In a robot's elbow this gear drives the hollow input tube of a reducer. The tube is Ø78 outside and Ø60 inside, with six M5 threads on Ø69 in its end, which is the datum. A 30-tooth pinion of module 2 runs 110 mm off the axis, its face reaching from 12 mm behind the datum to 12 mm beyond. A fixed Ø56 cable sleeve passes through the middle. The grease room is Ø172 and ends 24 mm beyond the datum. Peak torque on the gear is 36 N m, reversing, at up to 1,125 rpm, and 300 are wanted each year.

With 110 mm centres and module 2, the gear needs 110 − 30 = 80 teeth. Its tip circle is 164 mm, 4 mm clear of the room all round.

A 4 mm deep Ø78 recess centres it on the tube, and the Ø60 bore carries on the tube's own, 2 mm clear of the sleeve. Six 5.5 mm holes on Ø69 take the M5 screws; 36 N m loads each with only about 175 N sideways. There is no hub. The disc is 20 mm thick and ends 16 mm past the tube, so M5 heads still clear the room's end by 3 mm.

The pinion covers 16 mm of that width. The tooth force is 36 / 0.08 = 450 N, so strength is ample and wear decides. I use 16MnCr5, hobbed and case-hardened, with the bores ground afterwards so the teeth run true to the tube.

CAD program (CadQuery, mm):

```python
"""J3 centre gear. z = 0 is its face toward the reducer, and +z points away from the reducer; the tube's end, the datum, lies at z = 4."""

import math
import cadquery as cq

EDGE = 0.5  # chamfer on turned edges
CLEAR = 5.5


def polar(r, angle):
    return r * math.cos(math.radians(angle)), r * math.sin(math.radians(angle))


BACKLASH = 0.1
MODULE, TEETH, WIDTH = 2, 80, 20
WHEEL_SEAT = 4
TUBE, BORE = 78, 60  # input tube: outside, bore
SCREWS, SCREW_PCD = 6, 69


def toothed(m, z):
    """Teeth of 20 degrees, the first on +x; each involute flank is drawn as an arc"""
    pitch, pressure = m * z / 2, math.radians(20)
    base, tip, root = pitch * math.cos(pressure), pitch + m, pitch - 1.25 * m
    middle = (root + tip) / 2

    def involute(r):
        return math.sqrt(r * r / base ** 2 - 1) - math.acos(base / r)

    def half(r):
        return math.degrees((math.pi * m / 2 - BACKLASH) / (2 * pitch) + involute(pitch) - involute(r))

    def at(r, s, k):
        return polar(r, 360 * k / z + s * half(r))

    profile = cq.Workplane("XY").moveTo(*at(root, -1, 0))
    for k in range(z):
        if k:
            profile = profile.lineTo(*at(root, -1, k))
        profile = (
            profile.threePointArc(at(middle, -1, k), at(tip, -1, k))
            .lineTo(*at(tip, 1, k))
            .threePointArc(at(middle, 1, k), at(root, 1, k))
        )
    return profile.close()


outer = (MODULE * (TEETH + 2) + 0.1) / 2
tube, bore = TUBE / 2, BORE / 2

blank = (
    cq.Workplane("XZ")
    .polyline([
        (outer - EDGE, 0),
        (outer, EDGE),
        (outer, WIDTH - EDGE),
        (outer - EDGE, WIDTH),
        (bore + EDGE, WIDTH),
        (bore, WIDTH - EDGE),
        (bore, WHEEL_SEAT + EDGE),
        (bore + EDGE, WHEEL_SEAT),
        (tube, WHEEL_SEAT),
        (tube, EDGE),
        (tube + EDGE, 0),
    ])
    .close()
    .revolve(360, (0, 0, 0), (0, 1, 0))
)

screw_holes = (
    cq.Workplane("XY", origin=(0, 0, WHEEL_SEAT))
    .polarArray(SCREW_PCD / 2, 0, 360, SCREWS)
    .circle(CLEAR / 2)
    .extrude(WIDTH - WHEEL_SEAT)
)

result = toothed(MODULE, TEETH).extrude(WIDTH).intersect(blank).cut(screw_holes)
```
